Three nested compression springs pull on a rod inside a drum. This part passes their push to the rod and keeps them apart.

Datum: the outer spring's end face, on the rod's axis; "ahead" is toward the springs.
- Springs, outside diameter and wire: 332 / 28, 268 / 22 and 216 / 18 mm. Their ends lie 0, 12 and 24 mm ahead. Together they push up to 39 kN, moving up to 440 mm.
- The rod has a 50 mm shoulder 36 mm ahead. Behind it the rod is 42 mm, threaded M42x3 from 10 to 55 mm behind the datum, for a nut 34 mm high and 65 mm across flats.
- The drum's bore is 340 mm. Its floor is 45 mm behind, with a 22 mm radius in the corner and a 150 mm hole in the middle that clears the nut and the rod's end, and the part comes 11 mm nearer.
- At assembly two M16 jack screws press on its back, 93 mm from the axis.
- 300 a year.

One stepped disc does both jobs: each step is a seat for one spring and a spigot inside the next one out. I flame-cut the blank from C45 plate and mill the steps.

The spigots are 274, 222 and 178 mm, each 2 mm smaller than the bore of its spring, and 12 mm tall. The disc is 332 mm across, as wide as the outer spring, which leaves 4 mm all round in the drum.

The rim is 18 mm thick and the middle 54 mm, where the springs' push gathers at the nut. Taking all the bending on a circle at the nut's edge gives about 39 MPa, so the plate stays stiff. The 42.5 mm bore slides over the thread and the rod's shoulder closes on the front.

The back is flat for the nut and the jack screws. Four 7 mm through holes hold the blank on the mill and later vent the drum.

The part in FreeCAD (millimetres):

```python
"""Spring plate. The datum, the outer spring's end face, lies at z = -165, and ahead is +Z."""

import math
import FreeCAD as App
import Part
from FreeCAD import Vector


def polar(r, angle):
    return r * math.cos(math.radians(angle)), r * math.sin(math.radians(angle))


def ring(d, count, start=0):
    return tuple(polar(d / 2, start + 360 * k / count) for k in range(count))


LEAD = 0.5
FIXTURE = 7
STEP = 12
SPRINGS = ((332, 28, 8.1), (268, 22, 10), (216, 18, 11.7))
SPRING_PLAY = 2
PLATE_D, PLATE_BACK, PLATE_SEAT = 332, -183, -165
PLATE_FRONT = PLATE_SEAT + 3 * STEP
PLATE_BORE = 42.5
SPRING_STEPS = tuple(outer - 2 * wire - SPRING_PLAY for outer, wire, coils in SPRINGS)
VENTS = ring(130, 4)

# The flange, and a chamfered step to centre each spring
plate = Part.makeCylinder(PLATE_D / 2, PLATE_SEAT - PLATE_BACK, Vector(0, 0, PLATE_BACK))
steps = []
for k, d in enumerate(SPRING_STEPS):
    foot = PLATE_SEAT + k * STEP
    step = Part.makeCylinder(d / 2, STEP, Vector(0, 0, foot))
    rim = [e for e in step.Edges if abs(e.CenterOfMass.z - (foot + STEP)) < 1e-6]
    steps.append(step.makeChamfer(LEAD, rim))
plate = plate.multiFuse(steps).removeSplitter()

# The bore with its lead, and the vents
through = PLATE_FRONT - PLATE_BACK + 2
bore = Part.makeCylinder(PLATE_BORE / 2, through, Vector(0, 0, PLATE_BACK - 1))
lead = Part.makeCone(PLATE_BORE / 2, PLATE_BORE / 2 + LEAD, LEAD, Vector(0, 0, PLATE_FRONT - LEAD))
vents = [Part.makeCylinder(FIXTURE / 2, through, Vector(x, y, PLATE_BACK - 1)) for x, y in VENTS]
for tool in (bore, lead, *vents):
    plate = plate.cut(tool)

result = plate.removeSplitter()
Part.show(result)
```
